Design the cover that closes the sprocket side of a gear hub's shell and holds the main shaft seal. It turns with the wheel, in rain and road salt, with oil inside.

Datum: the outer face of the steel bearing cup, outward positive.

- Cup: 77.5 mm across, standing 2 mm out of the shell. An O-ring of 1.5 mm cord lies round it.
- Shell: boss for an M83 x 1 thread from -7 to -3 mm. The thread's hand is yours; the shell will follow.
- Flange face at -8.9 mm; spoke heads begin at 44.4 mm radius.
- Shaft: 42 mm, with a 42 x 52 x 4 mm lip seal.
- Chain: its inner side is at +3.6 mm, outside 32 mm radius. The sprocket's face is at +6.3 mm.

Seen from the sprocket the wheel turns clockwise; in coasting the shaft stands still. Shops must be able to unscrew the cap. We need 60,000 a year.

The cap carries only a seal and an O-ring, and it must not rust, so I mould it in PA6-GF30. The thread is cut afterwards on the lathe, which saves an unscrewing core.

The floor is 2 mm thick and comes down on the cup's face. It stays 1.6 mm clear of the chain. Only the seal's housing rises higher, to 5.5 mm, and it is 56 mm across, inside the chain's path and 0.8 mm short of the sprocket. A 1.5 mm lip over the seal stops it from coming out.

The skirt is 87 mm across, 0.9 mm inside the spoke heads, with 5 mm of thread. The wall round the O-ring leaves 1.17 mm for the 1.5 mm cord, a squeeze of 22%.

In coasting the seal drags the cap anticlockwise, so a left-hand thread tightens it. Eight lugs for a spanner stand on the sloping shoulder, flush with the floor's face, and so take no room from the chain.

The model, in CadQuery:

```python
"""Main cap."""

import cadquery as cq

FLOAT = 0.2  # gap between the cap's step and the shell's end, so that the floor lands on the cup first
RIGHT_CUP_PRESS = 0.09
SEAL_W = 4
RIGHT_CUP_D, RIGHT_CUP_Z = 77.4, (92.5, 102)
SHELL_END = 100
CAP_THREAD_D = 83
CAP_THREAD_L = 5
SEAL_LAND_D = 42
MAIN_SEAL_D = 52
CAP_WALL, CAP_RING = 2, 1.5

CAP_R, CAP_STEP, CAP_RING_R = CAP_THREAD_D / 2, SHELL_END + FLOAT - RIGHT_CUP_Z[1], (RIGHT_CUP_D + RIGHT_CUP_PRESS) / 2 + 0.78 * CAP_RING
CAP_MOUTH, CAP_TOP = CAP_STEP - CAP_THREAD_L, SEAL_W + 1.5
MAIN_CAP = [(CAP_R, CAP_MOUTH), (CAP_R + CAP_WALL, CAP_MOUTH), (CAP_R + CAP_WALL - 0.2, CAP_STEP + 1), (CAP_RING_R + 0.5, CAP_WALL), (MAIN_SEAL_D / 2 + CAP_WALL, CAP_WALL),
            (MAIN_SEAL_D / 2 + CAP_WALL - 0.1, CAP_TOP), (SEAL_LAND_D / 2 + 0.5, CAP_TOP), (SEAL_LAND_D / 2 + 0.5, SEAL_W), (MAIN_SEAL_D / 2, SEAL_W), (MAIN_SEAL_D / 2, 0),
            (CAP_RING_R, 0), (CAP_RING_R, CAP_STEP + 0.4), (CAP_RING_R + 0.4, CAP_STEP), (CAP_R, CAP_STEP)]
CAP_LUGS, CAP_LUG_ANGLE = 8, 8  # for the spanner; flush with the face, to clear a chain on a sprocket that is dished inward
CAP_LUG = [MAIN_CAP[2], (CAP_R + CAP_WALL - 0.3, CAP_WALL), (CAP_RING_R, CAP_WALL), (CAP_R, CAP_STEP + 1)]

cap = cq.Workplane("XZ").polyline(MAIN_CAP).close().revolve(360, (0, 0, 0), (0, 1, 0))
lug = cq.Workplane("XZ").polyline(CAP_LUG).close().revolve(CAP_LUG_ANGLE, (0, 0, 0), (0, 1, 0))
for i in range(CAP_LUGS):
    cap = cap.union(lug.rotate((0, 0, 0), (0, 0, 1), i * 360 / CAP_LUGS))

result = cap
```
